- Body of a 6-inch (152.4 mm) three-jaw chuck: guides the jaws and houses the scroll and pinions.
- Datum: back face, forward positive.
- Backplate: spigot 121.99 × 4.5 mm; three M8 screws on a 136 mm circle, reaching 14 mm in.
- Scroll: bore 62, outside 120, spiral face at 51.
- Cover: 120.4 mm across, from 5 to 10; three M4 screws on a 51 mm circle.
- Jaws at 0°, 120°, 240°: 19.96 wide, side grooves from 57 to 67 leaving an 11.4 web, teeth back to 48.3. Their tips travel in to 1.3 mm radius.
- Pinions at 60°, 180°, 300°, axes at 29: head 31.94, inner spigot 9.94 from radius 23. M6 screws at radius 68.5 retain them.
- Loads: 1,000 N across the jaws at 106; 60 Nm on a pinion.
- Coolant and chips; a 6 mm press-in oiler feeds the scroll each shift.
- 600 a year.

Jaws run true only if recess, scroll pilot and guides agree, so one body carries all three. It is cast iron, cast as a blank, then turned and milled; iron also wears well as an oiled slide.

- **Pilot:** 61.98 mm h6 for the scroll, round a 40 mm bore. The 11 mm wall between them holds the cover's screws and the pinions' spigots.
- **Chamber:** 121 mm across, ending at 51.05, just past the scroll's face. That leaves 23 mm of iron in front to carry the jaws.
- **Guides:** 20 mm slots with ribs 4 mm deep and 10 high, which fill the jaws' grooves and stop them tipping. The slots go back to 45 and through the pilot, so the jaws' teeth can reach the scroll and travel inward.
- **Pinion seats:** 32 mm bores and 10 mm spigot holes support each pinion on both sides of its teeth.
- **Mounting:** a 122 mm H6 recess centres the body. The M8 threads stand between jaws and pinions.

CAD program (CadQuery, mm):

```python
"""Chuck body."""

from math import cos, radians, sin
import cadquery as cq


def polar(r, angle):
    return r * cos(radians(angle)), r * sin(radians(angle))


OILER_D = 6
OILER_FIT = 5.98
OIL_WAY = 4
CHUCK_D = 6 * 25.4
CHUCK_L = 74
CHUCK_BORE = 40
RECESS_D, RECESS_L, MOUNT_PCD, MOUNT_START = 122, 5, 136, 30  # the screws stand in the middle of the wall
CHAMBER_D, PILOT_D, COVER_T, COVER_PCD = 121, 62, 5, 51
JAW_ANGLES, PINION_ANGLES = (0, 120, 240), (180, 60, 300)  # degrees from +X towards +Y
JAW_W, RIB_GAP, RIB_FRONT, RIB_BACK, SLOT_FLOOR = 20, 12, 67, 57, 45
CHUCK_OILER = (*polar(34, PINION_ANGLES[0]), CHUCK_L)
UNDERCUT_W = JAW_W + 0.6
SCROLL_FACE = 51
PILOT_FIT, PILOT_END, PILOT_LEAD, CHAMBER_FLOOR = PILOT_D - 0.02, RECESS_L + COVER_T, 0.7, SCROLL_FACE + 0.05
PINION_Z = 29
PINION_D = 32
PINION_SEAT = 20
SPIGOT_D = 10
RETAINER_R = 68.5
RETAINERS = [polar(RETAINER_R, angle) for angle in PINION_ANGLES]
COARSE = {4: 0.7, 5: 0.8, 6: 1, 8: 1.25, 10: 1.5, 12: 1.75}
TAP_DEPTH = {4: 9, 5: 11, 6: 12, 8: 16}
EDGE, FINE_EDGE = 0.5, 0.3  # chamfers on the edges that a hand meets


def tapped(places, size):
    """A blind coarse thread, drilled three pitches deeper."""
    thread = places.circle(size / 2).extrude(TAP_DEPTH[size])
    drill = places.circle((size - COARSE[size]) / 2).extrude(TAP_DEPTH[size] + 3 * COARSE[size])
    return thread.union(drill)


def rim_edges(part, kind, low, high):
    """Edges of one kind on the outer wall, with their centres between two heights."""
    wall = part.faces("%CYLINDER").sort(lambda f: f.Area())[-1]
    return wall.edges(kind).filter(lambda e: low < e.Center().z < high)


body = (
    cq.Workplane("XZ")
    .polyline([
        (RECESS_D / 2, 0.5), (RECESS_D / 2 + 0.5, 0),
        (CHUCK_D / 2 - 0.7, 0), (CHUCK_D / 2, 0.7),
        (CHUCK_D / 2, CHUCK_L - 2), (CHUCK_D / 2 - 2, CHUCK_L),
        (CHUCK_BORE / 2, CHUCK_L), (CHUCK_BORE / 2, PILOT_END),
        (PILOT_FIT / 2 - PILOT_LEAD, PILOT_END), (PILOT_FIT / 2, PILOT_END + PILOT_LEAD),
        (PILOT_FIT / 2, CHAMBER_FLOOR), (CHAMBER_D / 2, CHAMBER_FLOOR),
        (CHAMBER_D / 2, RECESS_L), (RECESS_D / 2, RECESS_L),
    ])
    .close()
    .revolve(360, (0, 0), (0, 1))
)

# jaw guide
guide = cq.Workplane("XY")
for width, low, high in ((UNDERCUT_W, SLOT_FLOOR, RIB_BACK), (RIB_GAP, RIB_BACK, RIB_FRONT),
                         (JAW_W, RIB_FRONT, CHUCK_L)):
    guide = guide.union(
        cq.Workplane("XY", origin=(0, 0, low))
        .box(CHUCK_D, width, high - low, centered=(False, True, False))
    )
for angle in JAW_ANGLES:
    body = body.cut(guide.rotate((0, 0, 0), (0, 0, 1), angle))

for x, y in (polar(CHUCK_D / 2, angle) for angle in PINION_ANGLES):
    across = cq.Plane(origin=(x, y, PINION_Z), normal=(x, y, 0))
    seat = cq.Workplane(across).workplane(offset=-PINION_SEAT).circle(PINION_D / 2).extrude(2 * PINION_SEAT)
    spigot = cq.Workplane(across).circle(SPIGOT_D / 2).extrude(-CHUCK_D / 2)
    body = body.cut(seat).cut(spigot)

for kind, size in (("%LINE", EDGE), ("%CIRCLE", FINE_EDGE)):  # the guides' mouths
    body = rim_edges(body, kind, SLOT_FLOOR - 1, CHUCK_L - 3).chamfer(size)
body = rim_edges(body, "%BSPLINE", 0, SLOT_FLOOR - 1).chamfer(EDGE)  # the pinion seats
body = body.edges(">Z").sort(lambda e: e.Length())[:-3].chamfer(EDGE)  # guides and bore in the face

body = (
    body
    .cut(cq.Workplane("XY").pushPoints(RETAINERS).circle(3).extrude(PINION_Z))
    .cut(tapped(cq.Workplane("XY").polarArray(MOUNT_PCD / 2, MOUNT_START, 360, 3), 8))
    .cut(tapped(cq.Workplane("XY", origin=(0, 0, PILOT_END)).polarArray(COVER_PCD / 2, 0, 360, 3), 4))
)

# oil way to the scroll and its pilot
result = (
    body.copyWorkplane(cq.Workplane("XY", origin=CHUCK_OILER))
    .cboreHole(OIL_WAY, OILER_FIT, OILER_D + 1, CHUCK_L - CHAMBER_FLOOR + 1)
)
```
